A sealed electronics box of about 1.5 kg hangs under a 60 mm square steel tube with 2 mm walls on a rail trolley. Two of these parts, 110 mm apart along the tube, give the box something to be fastened to from inside. Each serves two 5.5 mm holes in the box's 3 mm floor, 50 mm apart across the tube: one 1 mm outside the tube's inboard side, the other 49 mm in from that side. A 1 mm sealing washer lies under each screw's head. The tube's ends are closed, so no nut can be put inside, and its wall may not be drilled for the box. Jolts reach 3 g, in rain and spray. We need 48 a year.

The tube's wall is too thin to thread and may not be pierced, so the thread has to be in a separate strip. I cut it from 8 mm S235 by laser, tap it right through, and weld it across the tube's underside. The tube then closes the hole that lies under it, and a common tap, with a lead of four threads or 3.2 mm, would leave only 4.8 mm of full thread there; so after welding a tap only clears both holes of spatter and paint.

M5 suits the 5.5 mm holes. A 10 mm screw passes the washer and the floor, and has 6 mm left in the thread. That is more than its own diameter, and its end stays 2 mm short of the tube.

The strip is 70 x 20 mm, with 10 mm from each hole's centre to the strip's end. It stands out past the tube's inboard side, where one of the holes lies. The load is small: 1.5 kg at 3 g is 44 N over four screws.

The part in build123d (millimetres):

```python
"""Box strip. Carries the junction box

x runs along the tube and y across it; y = 0 lies 24 in from the tube's inboard side.
The face at z = 0 meets the box, and the one at z = 8 is welded to the tube."""

from build123d import *

X, Y, Z = Vector(1, 0, 0), Vector(0, 1, 0), Vector(0, 0, 1)
BOTH = (-1, 1)
STRIP = (20, 70, 8)
BOX_SCREW_V = 25


def at(x=0, y=0, z=0, up=Z, right=None):
    """A place whose z points along up."""
    return Location(Plane((x, y, z), x_dir=right or (Y if abs(up.X) > 0.9 else X), z_dir=up))


def holes(places, diameter, depth):
    """Plain holes down from each place."""
    with Locations(*places):
        Cylinder(diameter / 2, depth, align=(Align.CENTER, Align.CENTER, Align.MAX), mode=Mode.SUBTRACT)


def on(z, points, up=Z):
    return [at(x, y, z, up) for x, y in points]


def plate(size, radius=2):
    """A flat rectangle that stands on z = 0."""
    with BuildSketch() as sketch:
        RectangleRounded(size[0], size[1], radius)
    extrude(sketch.sketch, size[2])


with BuildPart() as part:
    plate(STRIP)
    holes(on(STRIP[2], [(0, k * BOX_SCREW_V) for k in BOTH]), 5, STRIP[2])

result = part.part
```
